- Links a servo under the wing to the elevator at the tail of a model aeroplane.
- Datum: the hole in the servo's arm at neutral. The arm is 1.2 mm thick; its 1.05 mm hole is upright, and the rod must leave below it.
- Guide tube of 1.2 mm bore, fixed in the fuselage: from 41 mm aft, 1.5 mm right and 2.4 mm down, to 176 mm aft, 6.5 mm right and 4.9 mm down.
- The boom's left flank is open 226 mm aft, 2.7 mm right and 7.9 mm down.
- Horn's hole: 291 mm aft, 3.6 mm left and 12.4 mm down. Its clevis takes 7 mm of M1 × 0.25 thread, and the rod ends 11 mm short of the hole.
- Stroke 3.7 mm each way; 8.6 N at servo stall.
- Goes in before the fuselage is closed; 20,000 a year.

Tube, flank and horn don't lie on one line, so the rod needs one slight bend, of about 8°. I put it 8 mm behind the tube's end. With a 3.7 mm stroke it never reaches the tube, where it would jam.

The wire is 1 mm stainless, which slides freely in the 1.2 mm bore. Bare over its whole length it would bow at a fraction of the load. As it lies, the longest free piece is from the boom's flank to the horn, about 65 mm, and that buckles only at π² × 193,000 × 0.049 / 65² = 22 N, more than twice the stall load. The 41 mm ahead of the tube lets the wire follow the arm's arc.

At the arm a Z-bend, offset 3.4 mm, needs no fastener inside a fuselage that is glued shut. The other end is threaded for 10 mm, so neutral is set from outside.

CAD program (build123d, mm):

```python
"""Elevator rod, drawn where it lies in the aircraft: x forward, y left, z up. The brief's datum, the hole in the servo's arm, is at (360, 11.4, 37)."""

import math
from build123d import *

WING_Z = 55  # the underside is flat
AILERON_X = 287
AILERON_Z = 56.8
TAIL_Z, ELEVATOR_X = 36.5, 69.5
RUDDER_FOOT, RUDDER_RAKE = Vector(62, 0, 44), 27
HINGE_T = 3.9
WEDGE = 1  # each face closes by this angle only, which leaves a trailing edge that the foam fills
ARM_Z = 10
ARM_HOLES = (5, 7, 9)
AILERON_SERVO = (333, 56)  # x and z of its axis
TAIL_SERVO = (360, 4.4, 27)
HORN_Y, ELEVATOR_HORN_Y, RUDDER_HORN_Z = 60, 15, 53
HORN_H = 10
WIRE_D, WIRE_R, Z_BEND, Z_TIP = 1, 1.2, 3.4, 3.5
CLEVIS_L = 18
CLEVIS_GRIP = 7
RUDDER_KNEE, ELEVATOR_KNEE = Vector(176, -6.4, 35.5), Vector(176, 4.6, 32)  # where each tail rod turns out of the boom
UP, FORE, LEFT = Vector(0, 0, 1), Vector(1, 0, 0), Vector(0, 1, 0)


def tan(degrees):
    return math.tan(math.radians(degrees))


AILERON_HINGE = Plane((AILERON_X, 0, AILERON_Z), x_dir=FORE, z_dir=-UP)
RUDDER_AXIS = Vector(-tan(RUDDER_RAKE), 0, 1).normalized()
RUDDER_FORE = LEFT.cross(RUDDER_AXIS)


def rudder_line(z):
    return RUDDER_FOOT.X - (z - RUDDER_FOOT.Z) * tan(RUDDER_RAKE)


def rudder_horn_seat():
    """On the rudder's right face, with the blade in line with the rod."""
    out = (-LEFT - RUDDER_FORE * tan(WEDGE)).normalized()
    at = Vector(rudder_line(RUDDER_HORN_Z), -HINGE_T / 2, RUDDER_HORN_Z) - (RUDDER_FORE - LEFT * tan(WEDGE))
    way = RUDDER_KNEE - at
    return Plane(at, x_dir=way - out * way.dot(out), z_dir=out)


HORN_SEATS = {"right": AILERON_HINGE.shift_origin((AILERON_X, -HORN_Y, AILERON_Z)).offset(AILERON_Z - WING_Z),
              "left": AILERON_HINGE.shift_origin((AILERON_X, HORN_Y, AILERON_Z)).offset(AILERON_Z - WING_Z),
              "elevator": Plane((ELEVATOR_X, ELEVATOR_HORN_Y, TAIL_Z - HINGE_T / 2), x_dir=(1, 0, -tan(WEDGE)), z_dir=(-tan(WEDGE), 0, -1)), "rudder": rudder_horn_seat()}
HORN_PIN = {name: seat.from_local_coords((0, 0, HORN_H)) for name, seat in HORN_SEATS.items()}
AILERON_EARS = HORN_Y - Z_BEND / 2 - ARM_Z
SERVO_SEATS = {"right": Plane((AILERON_SERVO[0], -AILERON_EARS, AILERON_SERVO[1]), x_dir=FORE, z_dir=-LEFT),
               "left": Plane((AILERON_SERVO[0], AILERON_EARS, AILERON_SERVO[1]), x_dir=FORE, z_dir=LEFT),
               "elevator": Plane(TAIL_SERVO, x_dir=FORE, z_dir=UP), "rudder": Plane(Vector(TAIL_SERVO) - LEFT * 2 * TAIL_SERVO[1], x_dir=FORE, z_dir=UP)}
ARM_WAYS = {"right": (-UP, ARM_HOLES[1]), "left": (-UP, ARM_HOLES[1]), "elevator": (LEFT, ARM_HOLES[1]), "rudder": (-LEFT, ARM_HOLES[2])}  # and the hole in use
ARM_SEATS = {name: Plane(seat.origin, x_dir=ARM_WAYS[name][0], z_dir=seat.z_dir) for name, seat in SERVO_SEATS.items()}
ARM_PIN = {name: seat.from_local_coords((ARM_WAYS[name][1], 0, ARM_Z)) for name, seat in ARM_SEATS.items()}
KNEES = {"elevator": ELEVATOR_KNEE, "rudder": RUDDER_KNEE}
ROD_START = {name: ARM_PIN[name] + seat.z_dir * Z_BEND / 2 * (-1 if name in KNEES else 1) for name, seat in SERVO_SEATS.items()}  # the tail's rods leave under their arms


def clevis_seat(name):
    """Origin in the horn's hole, x along the rod, y along the pin."""
    way = (KNEES.get(name, ROD_START[name]) - HORN_PIN[name]).normalized()
    return Plane(HORN_PIN[name], x_dir=way, z_dir=way.cross(HORN_SEATS[name].y_dir))


def aileron_rod_seat(name):
    return Plane(ARM_PIN[name], x_dir=HORN_PIN[name] - ROD_START[name], z_dir=SERVO_SEATS[name].z_dir)


def rod_corners(name):
    """From the Z-bend's tip to the end in the clevis. The ailerons' rod has its origin in the arm's hole."""
    start, low = ROD_START[name], ARM_PIN[name] * 2 - ROD_START[name]
    end = clevis_seat(name).from_local_coords((CLEVIS_L - CLEVIS_GRIP, 0, 0))
    way, axis = KNEES.get(name, end) - start, SERVO_SEATS[name].z_dir
    tip = low - (way - axis * way.dot(axis)).normalized() * Z_TIP
    if name in KNEES:
        return [tip, low, start, KNEES[name], end]
    return [aileron_rod_seat(name).to_local_coords(p) for p in (tip, low, start, end)]


corners = rod_corners("elevator")
d = WIRE_D

edges, at = [], corners[0]
for before, corner, after in zip(corners, corners[1:], corners[2:]):
    a, b = (corner - before).normalized(), (after - corner).normalized()
    back = WIRE_R * tan(a.get_angle(b) / 2)
    edges += [Edge.make_line(at, corner - a * back), Edge.make_tangent_arc(corner - a * back, a, at := corner + b * back)]
with BuildPart() as rod:
    with BuildSketch(Plane(corners[0], z_dir=corners[1] - corners[0])):
        Circle(d / 2)
    sweep(path=Wire([*edges, Edge.make_line(at, corners[-1])]))

result = rod.part
```
